Under the nose of an electric truck hang two live copper charging pads at 48 V, each 70 mm long, 40 wide and 10 thick, centred 40 mm either side of the truck's centreline. They must be held apart from each other and from the steel bracket above. Each pad has two M6 threads, 22 mm before and behind its centre, and a cable lug 16 mm wide that stands up from its centre and runs outward by 20 mm. The bracket offers two M6 nuts on the centreline, 22 mm before and behind. Over each pad it has an opening 66 mm long, from 28 to 64 mm off the centreline, which leaves air round the lug and any live screw head. A charger presses up on each pad with 50 N. The place is damp and dusty at times; 300 trucks a year.

One plate between pads and bracket insulates, spaces and carries all at once. Acetal takes up little water, so it keeps its size and resistance in the damp, and a flat 8 mm sheet needs no mould: it is planed, laser-cut and drilled.

At 76 × 136 mm it stands out 3 mm past the pads' ends and 8 past their outer sides. The bracket's screws sit in the 40 mm gap between the pads. Pad screws and bracket screws are separate, so no screw joins copper to steel.

Plastic creeps under a tight screw. All six holes are therefore 8.5 mm, for screws with a shoulder 8 mm thick and 8 long: the shoulder takes the preload and the plate is only trapped. That holds only if the plate is thinner than the shoulder is long. Extruded 8 mm sheet comes a few tenths too thick, so it is planed to between 7.8 and 7.95 mm before it is cut. A notch 20 mm wide in each outer side lets the lugs sit directly on the copper.

The part in build123d (millimetres):

```python
"""Insulator."""

from build123d import *

SIDES = (-1, 1)  # right, left
UP = (0, 0, 1)
DOWN = (0, 0, -1)
FORE = (1, 0, 0)
LEFT = (0, 1, 0)
SHOULDER_D = 8
INSULATOR_T = 8


def level(z):
    return Plane.XY.offset(z)


def seat(x, y, z, way=UP):
    """A place whose z axis points the given way."""
    return Plane((x, y, z), x_dir=LEFT if abs(way[0]) == 1 else FORE if way[0] == 0 else None, z_dir=way).location


def grid_of(x, y, z, way=UP):
    return [seat(i * x / 2, j * y / 2, z, way) for i in (SIDES if x else (0,)) for j in (SIDES if y else (0,))]


def outline(plane, points):
    """A closed sketch; a corner's third number is its radius."""
    with BuildSketch(plane) as sketch:
        with BuildLine():
            Polyline(*[p[:2] for p in points], close=True)
        make_face()
        for p in points:
            if len(p) > 2 and p[2]:
                fillet(sketch.vertices().sort_by_distance((p[0], p[1], 0))[0], p[2])
    return sketch.sketch


def panel(plane, u0, u1, v0, v1, radius=0):
    return outline(plane, [(u0, v0, radius), (u1, v0, radius), (u1, v1, radius), (u0, v1, radius)])


def block(x0, x1, y0, y1, z0, z1, radius=0, mode=Mode.ADD):
    extrude(panel(level(z0), x0, x1, y0, y1, radius), z1 - z0, mode=mode)


def drill(seats, d, depth):
    """Holes that go in at the seats."""
    with Locations(seats):
        Cylinder(d / 2, depth, align=(Align.CENTER, Align.CENTER, Align.MAX), mode=Mode.SUBTRACT)


INSULATOR_SEATS = grid_of(44, 0, 0, DOWN)

with BuildPart() as insulator:
    block(-38, 38, -68, 68, 0, INSULATOR_T, 5)
    drill(INSULATOR_SEATS + grid_of(44, 80, 0, DOWN), SHOULDER_D + 0.5, INSULATOR_T)
    for s in SIDES:
        block(-10, 10, s * 29, s * 80, 0, INSULATOR_T, 5, Mode.SUBTRACT)

result = insulator.part
```
